The output shaft of a pneumatic rotary actuator, 3,000 a year, is turned 180 degrees by 66 mm of travel of a module 3, 20 degree rack, 40 mm wide and centred at z = 0, with its reference line 21.9 mm from the shaft's axis. Two bearings of 30 mm bore lie at z = -54.8 to -45.8 and z = 43.8 to 52.8; the shaft enters from above through a 61 mm opening, carrying the upper bearing, and must lift out of the lower one. Above, it passes a 26 mm hole and ends at z = 116 as 25 g6 with a key 8 x 7 x 45, 5 mm from the tip; below, it ends at z = -86 in a 19 mm square, 25 long and 24 over corners, with a 4 mm cross hole 5 mm from the tip. It carries 165 N m, 980 N downwards, 200 N upwards and 590 N sideways at the key.

Travel fixes the pitch radius: 66 / π = 21 mm, so 14 teeth of module 3. The rack's line at 21.9 mm means a profile shift of 0.3, which also avoids undercut. The root is 36.3 mm across, too small for a separate gear on a 30 mm seat, so the teeth are hobbed on the shaft. They are 48 mm wide, 4 mm beyond the rack on each side.

The 19 mm square is the weakest section if all the torque leaves there: 165,000 / (0.208 x 19³) = 116 MPa in shear. Tempered 42CrMo4 takes that and lets the teeth be hardened.

The upper journal is 30.01 mm, a press fit. The lower is 29.99 mm, so the shaft lifts out. Shoulders of 34 mm pass the thrust to the inner rings, with 0.2 mm of end play at the lower one. Grinding reliefs let the rings seat fully.

One tooth stands in line with the keyway, which then serves as the timing mark at assembly.

The part in FreeCAD (millimetres):

```python
"""Shaft."""

import FreeCAD as App
import Part
from FreeCAD import Vector
from math import acos, atan2, cos, hypot, pi, radians, sin, tan

SIDE = 112
DRILL_POINT = 118
BREAK = 0.5  # lead-in chamfers
CUTTER_CORNER = 0.75  # root radius of milled steps in steel
MODULE, TEETH, PRESSURE_ANGLE, SHIFT = 3, 14, 20, 0.3
BACKLASH = 0.1  # off the teeth of each, pinion and rack
ROOT_RADIUS = 0.3 * MODULE
PINION_WIDTH = 48
PITCH_RADIUS = MODULE * TEETH / 2
TOOTH_PITCH = pi * MODULE
ADDENDUM, DEDENDUM = MODULE, 1.25 * MODULE
RACK_LINE = PITCH_RADIUS + SHIFT * MODULE
PINION_DIA = 2 * (RACK_LINE + ADDENDUM)
BEARING_BORE = 30
BEARING_WIDTH = 9
SEAT_FLOOR = 1.2  # the lip under the lower bearing: 40 MPa at the full thrust
END_PLAY = 0.2  # at the lower bearing, in which the shaft slides
FLANGE_DROP = 0.2
RETAINER_WEB = 3  # over the upper bearing
KEYED_END, SQUARE_END = 60, 30  # beyond the body's faces
SHAFT_DIA = 25
KEYED_DIA = SHAFT_DIA - 0.01  # 25 g6
UPPER_JOURNAL_DIA, LOWER_JOURNAL_DIA = BEARING_BORE + 0.01, BEARING_BORE - 0.01  # 30 k5 and 30 g6: the shaft lifts out of the lower bearing
SHOULDER_DIA, SHAFT_FILLET = 34, 1
UNDERCUT_WIDTH, UNDERCUT_DEPTH = 1.5, 0.3  # grinding reliefs
SHAFT_CHAMFER = 1
SQUARE_FLATS, SQUARE_LENGTH, SQUARE_CORNERS = 19, 25, 24
CROSS_HOLE, CROSS_HOLE_AT = 4, 5
CENTRE_DIA = 5  # 60 degree centres
KEY_WIDTH, KEY_HEIGHT, KEY_LENGTH, KEY_FROM_TIP, KEYWAY_DEPTH = 8, 7, 45, 5, 4  # DIN 6885 A 8 x 7 x 45
SHAFT_TOP, SHAFT_BOTTOM = SIDE / 2 + KEYED_END, -SIDE / 2 - SQUARE_END
KEY_AT = SHAFT_TOP - KEY_FROM_TIP - KEY_LENGTH / 2
LOWER_BEARING_AT = -SIDE / 2 + SEAT_FLOOR
UPPER_JOURNAL_END = SIDE / 2 - FLANGE_DROP - RETAINER_WEB
UPPER_BEARING_AT = UPPER_JOURNAL_END - BEARING_WIDTH
LOWER_SHOULDER = LOWER_BEARING_AT + BEARING_WIDTH + END_PLAY


def point_length(dia, angle=DRILL_POINT):
    return dia / 2 / tan(radians(angle / 2))


def spline(points):
    curve = Part.BSplineCurve()
    curve.interpolate(points)
    return curve.toShape()


def tooth_gaps():
    """The pinion's gaps as the hob generates them: involute flanks on trochoid roots. A tooth stands on +x, in line with the key."""
    alpha = radians(PRESSURE_ANGLE)
    base = PITCH_RADIUS * cos(alpha)
    involute = lambda a: tan(a) - a
    half_gap = (TOOTH_PITCH / 2 - 2 * SHIFT * MODULE * tan(alpha) + BACKLASH) / 2 / PITCH_RADIUS
    # Centre of the hob's tip radius: beside the middle of its tooth, and below the pitch circle
    side = TOOTH_PITCH / 4 + BACKLASH / 2 - (DEDENDUM - ROOT_RADIUS) * tan(alpha) - ROOT_RADIUS / cos(alpha)
    below = DEDENDUM - ROOT_RADIUS - SHIFT * MODULE
    root = []
    for k in range(7):
        lean = (pi / 2 - alpha) * k / 6
        x, y = PITCH_RADIUS - below - ROOT_RADIUS * cos(lean), below * tan(lean) + ROOT_RADIUS * sin(lean)
        root.append((hypot(x, y), atan2(y, x) + (side - below * tan(lean)) / PITCH_RADIUS))
    start, end = root[-1][0], PINION_DIA / 2 + 0.5
    radii = [start + (end - start) * (k / 7) ** 1.5 for k in range(1, 8)]
    flank = [root[-1], *((r, half_gap + involute(acos(base / r)) - involute(alpha)) for r in radii)]
    at = lambda r, a: Vector(r * cos(a), r * sin(a), 0)
    gap = Part.Face(Part.Wire([
        Part.Arc(at(root[0][0], -root[0][1]), at(root[0][0], 0), at(*root[0])).toShape(),
        spline([at(r, a) for r, a in root]),
        spline([at(r, a) for r, a in flank]),
        Part.Arc(at(*flank[-1]), at(end, 0), at(end, -flank[-1][1])).toShape(),
        spline([at(r, -a) for r, a in reversed(flank)]),
        spline([at(r, -a) for r, a in reversed(root)]),
    ]))
    return [gap.rotated(Vector(0, 0, 0), Vector(0, 0, 1), (180 + 360 * k) / TEETH) for k in range(TEETH)]


square, lower, shoulder, pinion, upper, keyed = (d / 2 for d in (SQUARE_CORNERS, LOWER_JOURNAL_DIA, SHOULDER_DIA, PINION_DIA, UPPER_JOURNAL_DIA, KEYED_DIA))
neck, keyed_neck = BEARING_BORE / 2 - UNDERCUT_DEPTH, SHAFT_DIA / 2 - UNDERCUT_DEPTH
face, c, centre = PINION_WIDTH / 2, SHAFT_CHAMFER, point_length(CENTRE_DIA, 60)
roots = [Vector(square, 0, -SIDE / 2), Vector(shoulder, 0, -face), Vector(shoulder, 0, face)]

outline = [Vector(r, 0, z) for r, z in (
    (0, SHAFT_BOTTOM + centre), (CENTRE_DIA / 2, SHAFT_BOTTOM), (square - BREAK, SHAFT_BOTTOM), (square, SHAFT_BOTTOM + BREAK),
    (square, -SIDE / 2), (lower - c, -SIDE / 2), (lower, c - SIDE / 2),
    (lower, LOWER_SHOULDER - UNDERCUT_WIDTH), (neck, LOWER_SHOULDER - UNDERCUT_WIDTH), (neck, LOWER_SHOULDER),
    (shoulder, LOWER_SHOULDER), (shoulder, -face), (pinion - c, -face), (pinion, c - face),
    (pinion, face - c), (pinion - c, face), (shoulder, face), (shoulder, UPPER_BEARING_AT),
    (neck, UPPER_BEARING_AT), (neck, UPPER_BEARING_AT + UNDERCUT_WIDTH), (upper, UPPER_BEARING_AT + UNDERCUT_WIDTH),
    (upper, UPPER_JOURNAL_END - BREAK), (upper - BREAK, UPPER_JOURNAL_END),
    (keyed_neck, UPPER_JOURNAL_END), (keyed_neck, UPPER_JOURNAL_END + UNDERCUT_WIDTH), (keyed, UPPER_JOURNAL_END + UNDERCUT_WIDTH),
    (keyed, SHAFT_TOP - c), (keyed - c, SHAFT_TOP), (CENTRE_DIA / 2, SHAFT_TOP), (0, SHAFT_TOP - centre))]
shaft = Part.Face(Part.makePolygon(outline + outline[:1])).revolve(Vector(0, 0, 0), Vector(0, 0, 1), 360)
# The circles of the revolved outline have a single vertex, on the outline
shaft = shaft.makeFillet(SHAFT_FILLET, [e for e in shaft.Edges if len(e.Vertexes) == 1
                                        and any(e.Vertexes[0].Point.distanceToPoint(p) < 0.01 for p in roots)])

shaft = shaft.cut([gap.extrude(Vector(0, 0, z)) for gap in tooth_gaps() for z in (-face, face)])

flat = Part.makeBox(SQUARE_FLATS / 4, SQUARE_FLATS - 1, 2 * SQUARE_LENGTH,
                    Vector(SQUARE_FLATS / 2, -(SQUARE_FLATS - 1) / 2, SHAFT_BOTTOM - SQUARE_LENGTH))
flat_root = Vector(SQUARE_FLATS / 2, 0, SHAFT_BOTTOM + SQUARE_LENGTH)
flat = flat.makeFillet(CUTTER_CORNER, [e for e in flat.Edges if e.CenterOfMass.distanceToPoint(flat_root) < 0.01])
shaft = shaft.cut([flat.rotated(Vector(0, 0, 0), Vector(0, 0, 1), 90 * k) for k in range(4)])

floor, r = SHAFT_DIA / 2 - KEYWAY_DEPTH, KEY_WIDTH / 2
low, high = KEY_AT - KEY_LENGTH / 2 + r, KEY_AT + KEY_LENGTH / 2 - r
slot = Part.Wire([
    Part.LineSegment(Vector(floor, r, low), Vector(floor, r, high)).toShape(),
    Part.Arc(Vector(floor, r, high), Vector(floor, 0, high + r), Vector(floor, -r, high)).toShape(),
    Part.LineSegment(Vector(floor, -r, high), Vector(floor, -r, low)).toShape(),
    Part.Arc(Vector(floor, -r, low), Vector(floor, 0, low - r), Vector(floor, r, low)).toShape(),
])
shaft = shaft.cut(Part.Face(slot).extrude(Vector(KEY_HEIGHT, 0, 0)))

shaft = shaft.cut(Part.makeCylinder(CROSS_HOLE / 2, SHAFT_DIA, Vector(0, -SHAFT_DIA / 2, SHAFT_BOTTOM + CROSS_HOLE_AT), Vector(0, 1, 0)))

result = shaft.removeSplitter()
Part.show(result)
```
